The connector room in a robot's base is closed from above by a lid, which also carries all that plugs in or is pressed. Positions are from the lid's middle, length × width.

- Rim: 290 × 162 outside, opening 230 × 138, with a foam gasket 244 × 152. Four M6 threads lie on 260 × 138, outside the gasket.
- Two rectangular connectors, flange 140 × 43, long side across the lid. Each needs a 112 × 35 opening and four M4 screws on 130 × 32, put in from above.
- A 90 × 64 circuit board hangs underneath, its 90 side across the lid, on four pressed-in spacers of 4.2 mm on 80 × 54.
- Six push buttons with a 12 mm thread, a 17 mm bezel on top and a 15 mm nut below. Each opens the brake of one arm axis, J1 to J6, while it is held.
- Dust must stay out, and heavy cables tug at the connectors.

We build 120 bases a year.

The lid is flat 4 mm mild steel, 284 × 160, laser-cut and painted. That thickness gives an M4 thread more than five turns, so the connectors screw straight into the lid and need no loose nuts inside a closed room.

The layout follows from what hangs below. The board takes the middle. The connectors go 78 mm to either side along the length, which keeps their flanges 18 mm from the nearest button bezels and inside the lid screws. The buttons stand in two rows of three, 57 mm off the middle line and 30 apart. There each nut fits between the board's edge at 45 mm and the opening's edge at 69, with about 3 mm to spare on both sides.

The six buttons look alike, and a press on the wrong one can let the arm fall. So each has its axis printed beside it, in white on the black paint and in characters 5 mm high, between its bezel and the lid's long edge, where 14 mm is free. J1 to J3 are one row and J4 to J6 the other; the program gives their order, and the buttons are wired to match.

The four 6.6 mm holes for the lid screws lie outside the gasket, so they need no seal of their own. The connector openings and lid screw holes are cut with the outline; the other holes are drilled afterwards, and the M4 ones tapped.

CAD program (CadQuery, mm):

```python
"""Base lid."""

import cadquery as cq

CLEARANCE = {3: 3.4, 4: 4.5, 5: 5.5, 6: 6.6, 8: 9, 10: 11, 12: 13.5, 16: 17.5, 20: 22}
LID = (160, 284, 4)
LID_HOLES = (138, 260)
SOCKET_Y = (-78, 78)
SOCKET_CUT = (112, 35)
SOCKET_HOLES = (130, 32)
BOARD_HOLES = (80, 54)
BUTTON_X, BUTTON_PITCH, BUTTON_THREAD = 57, 30, (12, 0.75)  # one release button a brake

SOCKETS = [(0, y) for y in SOCKET_Y]

socket_cuts = (
    cq.Workplane("XY")
    .pushPoints(SOCKETS)
    .rect(*SOCKET_CUT)
    .extrude(LID[2])
    .edges("|Z")
    .fillet(3)
)

result = (
    cq.Workplane("XY")
    .box(*LID, centered=(True, True, False))
    .edges("|Z")
    .fillet(12)
    .cut(socket_cuts)
    # lid fixing
    .faces(">Z")
    .workplane(origin=(0, 0, 0))
    .rect(*LID_HOLES, forConstruction=True)
    .vertices()
    .hole(CLEARANCE[6])
    # socket threads, M4
    .faces(">Z")
    .workplane(origin=(0, 0, 0))
    .pushPoints(SOCKETS)
    .rect(*SOCKET_HOLES, forConstruction=True)
    .vertices()
    .hole(4)
    # board
    .faces(">Z")
    .workplane(origin=(0, 0, 0))
    .rect(*BOARD_HOLES, forConstruction=True)
    .vertices()
    .hole(4.2)
    # release buttons
    .faces(">Z")
    .workplane(origin=(0, 0, 0))
    .rarray(2 * BUTTON_X, BUTTON_PITCH, 2, 3)
    .hole(BUTTON_THREAD[0] + 0.5)
)
```
